In a motorised pipette, the carrier that drives the piston also strips the used tip. This part takes the carrier's push past the cylinder block to the ejector sleeve below. Heights are from the block's underside, upwards.

- The block is 70 mm high. A hole beside the piston guides the part: 5.2 mm in diameter from 35 to 70 mm, 6.5 mm below that.
- The sleeve's aluminium flange is 7 mm thick and rests against the block's underside. It has an M4 thread right through, in line with the hole. Nothing may stick out below it.
- The carrier's flat underside is at 94 mm when dispensing ends. It then descends 6 mm with 40 N, and all of that travel must reach the sleeve.
- A return spring, 5.8 mm inside and 7 mm outside, stands on the block. It must lift the part at 91 mm.
- The sleeve slides on the tip cone, whose axis is 13 mm to one side.
- Assembly is from above, the spring last. Ethanol vapour and UV are present.
- We build 200 pipettes a year, with one in each.

A 5 mm bright bar already has the diameter to slide in the 5.2 mm hole, so only its ends are turned and one hole is drilled across. I use 303 stainless because it turns easily and stands up to ethanol.

From shoulder to top the rod measures 94 mm. It therefore meets the carrier just as dispensing ends, and the sleeve gets the full 6 mm.

The lower end is an M4 thread with a 1.5 mm relief, so that the shoulder seats on the flange. The shoulder carries the push: 40 N on 7.1 mm² is 5.7 MPa, plus some bending from the 13 mm offset. The thread carries the spring's pull and holds the shoulder against that bending. It ends 6.5 mm below the shoulder, inside the 7 mm flange.

A groove 4 mm in diameter and 0.75 mm wide takes a retaining clip, under which the spring pushes. A solid head would mean turning the whole rod down from thicker bar.

The 2 mm cross hole takes a tommy bar for tightening. It sits 16 mm above the block, in reach until the spring goes on.

CAD program (OpenSCAD, mm):

```openscad
// Ejector rod, upright on the z axis. The block's underside, the brief's zero, is at z = 66.

$fn = 96;

CYLINDER_Z = [66, 136];
GLAND_TOP = 154;
EJECT = 6;
eps = 0.1;

low = CYLINDER_Z[0];
top = GLAND_TOP + EJECT;

// Revolves the points [diameter, z] about z.
module turned(profile) {
    rotate_extrude()
        polygon([for (p = profile) [p[0] / 2, p[1]]]);
}

difference() {
    turned([
        [0, low - 6.5], [3, low - 6.5], [4, low - 6], [4, low - 1.5],
        [3, low - 1.5], [3, low], [5, low], [5, top - 3],
        [4, top - 3], [4, top - 2.25], [5, top - 2.25], [5, top], [0, top]
    ]);

    // for a tommy bar
    translate([0, 0, top - 8])
        rotate([0, 90, 0])
            cylinder(d = 2, h = 5 + 2 * eps, center = true);
}
```
